A painting robot stands on a hollow cast column that is open underneath. This part closes the opening.

- Datum: the column's axis on its sole, y forward, mm.
- It sits in a recess 5.5 deep, with corners at (±90, −186), (±90, 30) and (±40, 87), all rounded to 10.5.
- The opening inside the recess is 153 wide. It runs from y = −177 to a round front of 76 radius.
- The recess floor has eight M4 threads, 7.5 deep, at x = ±84 and y = −145, −90, −35 and 20.
- The sole lies flat on a steel stand, so nothing may stand out below it.
- The joint must keep out water and paint mist, and hold up to 100 mbar from inside.
- 200 a year.

The recess depth decides the thickness. An M4 button head is 2.2 mm high, so 3 mm sheet leaves 5.5 − 3 − 2.2 = 0.3 mm between the heads and the stand.

Pressure is a light load. At 100 mbar the opening of about 36,000 mm² sees 360 N, or 45 N per screw. A strip spanning the 168 mm between the screw rows is stressed to about 24 MPa, so plain DC01 steel does, painted against rust.

The part is a flat laser-cut blank with no bends. Its outline follows the recess with 0.5 mm of gap along the sides, so it drops in without fitting. It still overlaps the casting by 8 mm at the rear, the narrowest place, which is enough for a bead of liquid gasket. The eight holes are 4.5 mm, to allow for the spread of the tapped holes.

The part in CadQuery (millimetres):

```python
"""Bottom cover. z = 0 is its underside, 2.5 above the column's sole; x and y are the brief's."""

import cadquery as cq

CLEAR = {3: 3.4, 4: 4.5, 5: 5.5, 6: 6.6, 8: 9, 12: 13.5}
BOTTOM = [(-90, -186), (90, -186), (90, 30), (40, 87), (-40, 87), (-90, 30)]
BOTTOM_T = 3
BOTTOM_SCREWS = [(x, y) for x in (-84, 84) for y in (-145, -90, -35, 20)]


result = (
    cq.Workplane("XY")
    .polyline(BOTTOM)
    .close()
    .offset2D(-0.5, "intersection")
    .extrude(BOTTOM_T)
    .edges("|Z")
    .fillet(10.5)
    .faces(">Z")
    .workplane(origin=(0, 0, 0))
    .pushPoints(BOTTOM_SCREWS)
    .hole(CLEAR[4])
)
```
